The tail castor of a small robot car hangs 10 mm below the car's 4 mm acrylic base. I need the distance piece that joins them. Four are used, at the corners of a 29 × 22.5 mm rectangle.

From above, an M3×8 screw comes through the base. From below, an M3×5 screw comes through the castor's 1 mm steel plate. Both must tighten fully on the same axis, and the piece must not spin while a beginner drives them. The plate's edges lie 3.75 mm from the hole's centre, and the piece should stay inside them. The castor carries about 6 N, shared by the four. Indoor use. We need 40,000 a year.

Six newtons over four pieces is nothing, so the screws decide this part. Each brings 4 mm of thread: 8 less the 4 mm base, and 5 less the 1 mm plate. Together they fill 8 of the 10 mm, and their tips stay 2 mm apart. One M3 thread right through therefore serves both ends.

I turn it from free-cutting brass hexagon bar, 4.5 mm across flats. The flats give pliers a grip and need no machining. The wall outside the thread is 0.75 mm at the flats, and the corners reach 2.6 mm from the axis, inside the plate's 3.75 mm. Both ends have their corners chamfered.

The model, in CadQuery:

```python
"""Spacer."""

import math

import cadquery as cq

M3 = 3
HEX_AF = 4.5
SPACER_L = 10

length = SPACER_L

r = HEX_AF / 2
envelope = (
    cq.Workplane("XZ")
    .polyline([
        (0, 0),
        (r - 0.05, 0),
        (r + 0.45, 0.5),
        (r + 0.45, length - 0.5),
        (r - 0.05, length),
        (0, length),
    ])
    .close()
    .revolve(360, (0, 0, 0), (0, 1, 0))
)

pillar = (
    cq.Workplane("XY")
    .polygon(6, HEX_AF / math.cos(math.pi / 6))
    .circle(M3 / 2)
    .extrude(length)
    .intersect(envelope)
)

result = pillar
```
